Each spring strut of our toy crawler needs a lower end that ties its rod to the axle. The car has four, so 800,000 a year.

All distances run down the strut from its upper eye, in mm. The 2.0 steel rod ends at 48 and is knurled from 42 to 47.2. The spring, 8.4 outside and 7.4 inside, must be seated at 42 and kept centred; it pushes with at most 2.4 N. The guide tube above ends at 29, with a 2.1 bore and an end face 5.8 across. It must land on this part after a stroke of 10.5.

The lower eye is centred at 53 and sits on a fixed pivot ball, 5.2 in diameter, between faces 4.9 apart and 6.8 across. The axle rolls 15 degrees each way, and the eye has to follow without touching the faces. Allow 60 N at the end of the stroke, which is an estimate. It works low down, in dust and grit.

The roll of the axle is the hard part. An eye as wide as the gap would jam, so this one is 3.2 mm wide at the bore and slopes back to 2.2 mm further out. At the edge of the flat hub, 3 mm from the centre, there is 0.85 mm to the face, which allows about 18 degrees.

The top of the foot stands at 39.5 as a 4.2 mm post, and the tube's end lands on it after 10.5 mm. At 60 N its ring of about 8.7 mm² sees 7 MPa, which nylon bears well and cushions a little.

The same post stands inside the spring. Round it lies the seat at 42, with a raised lip, 0.8 mm high, that keeps the wire from slipping off.

The rod is pressed into a 1.97 mm hole down to its floor at 48. The knurl holds it, and the floor sets its depth. The tool opens along the eye's bore, with one slide along the strut for the seat and the hole.

The model, in build123d:

```python
"""Shock foot."""

from math import acos, atan2, cos, hypot, radians, sin, tan
from build123d import *

DRAFT = 1
LEAD_IN = 0.4
SNUG = 0.03
SHOCK_LENGTH = 53
PIVOT_D = 5.2
PIVOT_WIDTH = 4.9
EYE_D = 8.4
FOOT_EYE_WIDTH = 2.2
FOOT_HUB_WIDTH = 3.2
BUMP_AT = 39.5
SEAT_AT = 42
SHOCK_ROD_D = 2
SHOCK_ROD_TO = 48
SIDES = (1, -1)


def outline(points, r=0):
    clockwise = sum(a[0] * b[1] - a[1] * b[0] for a, b in zip(points, points[1:] + points[:1])) < 0
    with BuildSketch() as sketch:
        Polygon(*(points[::-1] if clockwise else points), align=None)
        if r:
            fillet(sketch.vertices(), r)
    return sketch.sketch


def discs(points, d):
    with BuildSketch() as sketch:
        with Locations(*[tuple(p[:2]) for p in points]):
            Circle(d / 2)
    return sketch.sketch


def chain(*circles):
    """The outline of circles (x, y, d), each joined to the next by tangents."""
    with BuildSketch() as sketch:
        for (x0, y0, d0), (x1, y1, d1) in zip(circles, circles[1:]):
            along, off = atan2(y1 - y0, x1 - x0), acos((d0 - d1) / 2 / hypot(x1 - x0, y1 - y0))
            ends = [(x0, y0, d0, -off), (x1, y1, d1, -off), (x1, y1, d1, off), (x0, y0, d0, off)]
            Polygon(*[(x + d / 2 * cos(along + a), y + d / 2 * sin(along + a)) for x, y, d, a in ends], align=None)
        for x, y, d in circles:
            with Locations((x, y)):
                Circle(d / 2)
    return sketch.sketch


def pad(sketch, z0, z1, mode=Mode.ADD, draft=DRAFT, on=Plane.XY):
    """Extrudes a sketch from z0 to z1. It narrows on the way by the draft, or widens if that is negative."""
    high, solids = abs(z1 - z0), []
    start, end = (z1, z0) if draft < 0 else (z0, z1)
    for face in sketch.faces():
        if draft < 0:
            face = Face(face.outer_wire().offset_2d(high * tan(radians(-draft)), kind=Kind.INTERSECTION))
        solid = Solid.extrude_taper(face, (0, 0, high), abs(draft)) if draft else Solid.extrude(face, (0, 0, high))
        solids.append(on.offset(start) * (solid if end > start else solid.mirror(Plane.XY)))
    add(solids, mode=mode)


def pocket(sketch, z0, z1, draft=0, on=Plane.XY):
    pad(sketch, z0, z1, Mode.SUBTRACT, draft, on)


def holes(points, d, z0, z1, draft=0, on=Plane.XY):
    pocket(discs(points, d), z0, z1, draft, on)


def spin(profile, mode=Mode.ADD, on=Plane.XY):
    """Revolves a profile of (radius, height) about the plane's normal."""
    add(on * Solid.revolve(Plane.XZ * outline(profile).face(), 360, Axis.Z), mode=mode)


def lead_ins(points, d, z, inward, size=LEAD_IN, on=Plane.XY):
    """Chamfers the mouths, at z, of holes that run inward (1 or -1) from there."""
    for p in points:
        spin([(0, z), (d / 2 + size, z), (d / 2 - 0.1, z + inward * (size + 0.1)), (0, z + inward * (size + 0.1))], Mode.SUBTRACT, on.shift_origin(on.from_local_coords(tuple(p[:2]))))


def shock_eye(z, toward, width):
    for sx in SIDES:
        pad(chain((0, z, EYE_D), (0, z + toward * 4.5, 4.6)), 0, sx * width / 2, on=Plane.YZ)


def eye_seat(z):
    holes([(0, z)], PIVOT_D + 0.1, -PIVOT_WIDTH / 2, PIVOT_WIDTH / 2, on=Plane.YZ)


with BuildPart() as foot:
    spin([(0, -BUMP_AT), (2.1, -BUMP_AT), (2.2, -SEAT_AT), (4.4, -SEAT_AT), (4.4, 0.8 - SEAT_AT), (5.2, 0.8 - SEAT_AT), (5.2, -SEAT_AT - 0.9), (2.3, -SEAT_AT - 1.8), (2.1, -SHOCK_ROD_TO - 0.4), (0, -SHOCK_ROD_TO - 0.4)])
    shock_eye(-SHOCK_LENGTH, 1, FOOT_EYE_WIDTH)
    for sx in SIDES:
        pad(discs([(0, -SHOCK_LENGTH)], EYE_D - 0.6), sx * FOOT_EYE_WIDTH / 2, sx * FOOT_HUB_WIDTH / 2, draft=61, on=Plane.YZ)
    eye_seat(-SHOCK_LENGTH)
    holes([(0, 0)], SHOCK_ROD_D - SNUG, -BUMP_AT, -SHOCK_ROD_TO)
    lead_ins([(0, 0)], SHOCK_ROD_D - SNUG, -BUMP_AT, -1, 0.3)

result = foot.part
```
